Six hydraulic buffers end the travel of a machine's two horizontal axes, and each needs a mount that doesn't shift in a crash.

Datum: the mount's front face, and the flat seat it stands on.

- Buffer: M25 x 1.5 thread, screwed in 40 mm deep, its axis 15.9 mm above the seat. A hex lock nut, 30 mm across its flats, holds it against the front face; the seat runs on under the nut.
- Load: up to 219 J over 25 mm of stroke, so at least 8.8 kN along the axis, pushing the mount backward.
- Seat: two M8 threads, 66 and 94 mm behind the front face, with a 6 mm pin between them at 80 mm. All lie on the buffer's line.
- Room: 20 mm to each side of that line, 114 mm long. A carriage passes 45 mm above the seat, and covers hang down to 35 mm above it: a pleated one on the longer axis, the sides of the carriage's sheet housing on the shorter.
- The mount must come off and return to the same place.
- 720 a year.

8.8 kN at 15.9 mm height tries to lift the front of the block with 140 N m. It tips about the rear edge, 39 and 11 mm behind the two screws, so the front screw takes about 3.3 kN. An M8 carries that easily. The 6 mm dowel between them keeps the place and backs up friction against sliding.

S235 flat bar, 38.1 x 31.75 mm, is sawn to 105 mm, which fits the room on all sides. Around the M25 thread 3.4 mm of steel remains above and below, and 6.5 mm at the sides. The thread is 44 mm deep for 40 mm of buffer, and its drill stops 10 mm short of the front screw's counterbore. The lock nut's corners reach 17.3 mm from the axis, so one that ends up pointing down juts up to 1.4 mm below the block and keeps it off its seat. Whatever juts out must be filed off the tightened nut before the block is screwed down.

Screw heads sink in 9 mm counterbores. The dowel hole is reamed with 0.02 mm of play, so the block lifts off and returns to its place along the line, but not to its angle: the 9 mm screw holes let it swing 2 degrees about the pin, which is 2.9 mm at the front face. Each time it is fitted, its side must be set parallel to the travel, within 0.2 mm over its length, before the screws are tightened.

The model, in FreeCAD:

```python
"""Stop block."""

import FreeCAD as App
import Part
from FreeCAD import Vector

UP = Vector(0, 0, 1)
LEFT = Vector(-1, 0, 0)
PITCH = {3: 0.5, 4: 0.7, 5: 0.8, 6: 1, 8: 1.25, 10: 1.5, 12: 1.75, 16: 1.5, 24: 3, 25: 1.5}
CLEAR = {3: 3.4, 4: 4.5, 5: 5.5, 6: 6.6, 8: 9, 10: 11}
COUNTERBORE = {4: (7.5, 4.5), 5: (9.5, 5.5), 6: (10.5, 7), 8: (14.5, 9)}
DOWEL_D = 6
SLIP_FIT = 0.02
BUFFER_D = 25
BUFFER_SEAT = 40
STOP_W, STOP_H, STOP_L, STOP_DOWEL, STOP_SCREWS = 38.1, 31.75, 105, 80, 28


def length(span):
    return span[1] - span[0]


def block(xs, ys, zs):
    return Part.makeBox(length(xs), length(ys), length(zs), Vector(xs[0], ys[0], zs[0]))


def about(width, middle=0):
    return (middle - width / 2, middle + width / 2)


def holes(points, d, depth, way=UP):
    """Holes into a face that looks along way; a through thread is such a hole at its major diameter."""
    return [Part.makeCylinder(d / 2, depth, Vector(*p), way * -1) for p in points]


def tapped(points, d, depth, way=UP):
    """Blind threads; the tap drill runs three pitches deeper."""
    return (holes(points, d, depth, way)
            + holes(points, round(d - PITCH[d], 1), depth + 3 * PITCH[d], way))


def counterbored(points, d, depth, way=UP):
    return holes(points, CLEAR[d], depth, way) + holes(points, *COUNTERBORE[d], way)


def dowel_holes(points, depth, way=UP):
    return holes(points, DOWEL_D + SLIP_FIT, depth, way)


stop = block((0, STOP_L), about(STOP_W), (0, STOP_H))
cuts = tapped([(0, 0, STOP_H / 2)], BUFFER_D, BUFFER_SEAT + 4, LEFT)
cuts += counterbored([(x, 0, STOP_H) for x in about(STOP_SCREWS, STOP_DOWEL)], 8, STOP_H)
cuts += dowel_holes([(STOP_DOWEL, 0, STOP_H)], STOP_H)
for hole in cuts:
    stop = stop.cut(hole)

result = stop.removeSplitter()
Part.show(result)
```
